This part closes the rear of a small servo motor inside a robot arm, carries its rear bearing and holds its encoder. Heights count from the housing's rim. The housing is 60 mm square with a 50.03 mm bore, and four M4 through bolts on a 70 mm circle hold the whole motor; the stator ends 2 mm below the rim. The bearing, 8 × 19 × 6 mm, sits on the shaft from −1.6 to +4.4 mm and must float under a light spring load. A 4 mm magnet on the shaft ends at +7.9 mm. The encoder, 28 mm in diameter with two M2 screws 23 mm apart, has its sensing face 1 mm inside its mounting plane and wants 0.6 mm of air over the magnet. The motor gives 0.54 N·m at about 3,000 rpm; 800 caps a year.

The encoder fixes the height: 7.9 + 0.6 − 1 puts its mounting plane 7.5 mm above the rim. The cap is therefore a 60 mm square plate of that thickness, milled from 6061-T6, with 4.5 mm holes for the through bolts.

A spigot 50 mm in diameter and 1.6 mm high centres it in the housing's bore and stops 0.4 mm short of the stator. The bearing's seat opens in the spigot's face. It is 6.5 mm deep, which leaves 0.5 mm behind the 6 mm bearing for a wave washer. The washer loads the outer ring and lets it move as the shaft warms.

Behind the seat, a 15 mm hole goes right through. It clears the bearing's inner ring and lets the encoder see the magnet. The encoder's two M2 threads also run through the full 9.1 mm.

The model, in OpenSCAD:

```openscad
// Arm motor cap. z = 0 is the motor's front flange; the housing's rim lies at z = 30.5.

$fn = 96;
eps = 0.01;

clearance = 4.5;  // M4
lead_in = 0.4;
wave_gap = 0.5;

// Bearing
bearing_d = 19;
bearing_h = 6;
bearing_z = -1;
relief = 15;  // clears the bearing's inner ring

// Motor
motor_side = 60;
corner_r = 3;
top = 38;
motor_screw_circle = 70;
stator_d = 50;
stator_h = 22.8;

cap_spigot = 1.6;
encoder_screw_d = 2;
encoder_screw_x = 11.5;

// Heights in the motor: the housing's floor, the stator, the rear bearing and the housing's rim
floor_z = bearing_z + bearing_h;
stator_z = floor_z + 0.7;
rear = stator_z + stator_h + 0.4;
rim = rear + cap_spigot;

module motor_square(z0, z1) {
    translate([0, 0, z0])
        linear_extrude(z1 - z0)
            difference() {
                offset(r = corner_r)
                    square(motor_side - 2 * corner_r, center = true);
                for (a = [45 : 90 : 315])
                    rotate(a)
                        translate([motor_screw_circle / 2, 0])
                            circle(d = clearance);
            }
}

// A bored seat with its lead-in, open to the top through the relief
module seat(d, depth, relief, through) {
    rotate_extrude()
        polygon([
            [0, -eps],
            [d / 2 + lead_in + eps, -eps],
            [d / 2, lead_in],
            [d / 2, depth],
            [relief / 2, depth],
            [relief / 2, through + eps],
            [0, through + eps]
        ]);
}

module motor_cap() {
    difference() {
        union() {
            motor_square(rim, top);
            translate([0, 0, rear])
                cylinder(d = stator_d, h = cap_spigot + eps);
        }
        translate([0, 0, rear])
            seat(bearing_d, bearing_h + wave_gap, relief, top - rear);
        for (x = [encoder_screw_x, -encoder_screw_x])
            translate([x, 0, rear - eps])
                cylinder(d = encoder_screw_d, h = top - rear + 2 * eps);
    }
}

motor_cap();
```
